In a servo's gearbox, a hardened 1.5 mm pin must stand square on a glass-filled plastic floor and stay fixed there. This part joins the two: its seat in the floor is a blind hole 3 mm across and 1.1 mm deep, with a 0.1 mm chamfer at its mouth, and the pin, whose end has a 0.2 mm chamfer, goes down to the bottom of that hole. At stall the pin's foot pushes sideways with about 85 N, and a gear spinning on the pin at 6,100 rpm rests on this part's upper face, which should lie 0.2 mm above the floor. We need 10,000 a year.

Pressed straight into the plastic, the pin would bear 85 / (1.5 x 0.8) = 71 MPa on it, as the chamfers on hole and pin leave 0.8 mm to bear. A bush 3 mm across with a 1 mm shank, of which the chamfers leave 0.7 mm, brings that down to 85 / (3 x 0.7) = 40 MPa, and gives the gear a metal face to run on.

I turn it from C360 brass, which cuts cleanly and runs well against steel. The shank is 3.02 mm, a press fit in the floor, and stops 0.1 mm short of the hole's bottom, so the flange always seats and sets the height. The flange is 0.2 mm thick and 3.6 mm across.

The bore is sized with a broach and held between 1.490 and 1.495 mm, which grips every pin by 0.003 to 0.010 mm. An H7 tolerance isn't good enough: the bore may then reach 1.5 mm, and a pin at its low limit of 1.498 mm would be loose by 0.002 mm. The band is half as wide as H7's, so go and no-go plug gauges check the bores as the broach wears. Shank and bore are cut in one chucking, since any error between them moves the gear's centre. A 0.3 mm countersink leads the pin in, and a chamfer on the shank does the same for the bush.

The part in FreeCAD (millimetres):

```python
"""Deck bush. The middle pin is pressed into it, and so stands square."""

import FreeCAD as App
import Part
from FreeCAD import Vector

END_PLAY = 0.1
GRIP = 0.01
BUSH_GRIP = 0.02
EDGE, LEAD_IN = 0.1, 0.3
PIN_D = 1.5
BUSH_FLANGE_T, BUSH_FLANGE_W = 0.2, 0.3
DECK_SEAT_D, DECK_SEAT_H = 3, 1.1
DECK_BUSH_L = DECK_SEAT_H - END_PLAY
seat_d = DECK_SEAT_D
shank_l = DECK_BUSH_L
bore = PIN_D - GRIP  # limits +0.005 / 0: the widest bore still grips the thinnest pin, 1.498, by 0.003

flange = Part.makeCylinder(seat_d / 2 + BUSH_FLANGE_W, BUSH_FLANGE_T)
shank = Part.makeCylinder((seat_d + BUSH_GRIP) / 2, shank_l, Vector(0, 0, -shank_l))
bottom_edges = [e for e in shank.Edges if e.BoundBox.ZMax < -shank_l + 0.01]
shank = shank.makeChamfer(2 * EDGE, bottom_edges)
bush = flange.fuse(shank).removeSplitter()

hole = Part.makeCylinder(bore / 2, shank_l + BUSH_FLANGE_T + 2, Vector(0, 0, -shank_l - 1))
countersink = Part.makeCone(bore / 2, bore / 2 + LEAD_IN, LEAD_IN, Vector(0, 0, BUSH_FLANGE_T - LEAD_IN))
bush = bush.cut(hole).cut(countersink).removeSplitter()

result = bush
Part.show(result)
```
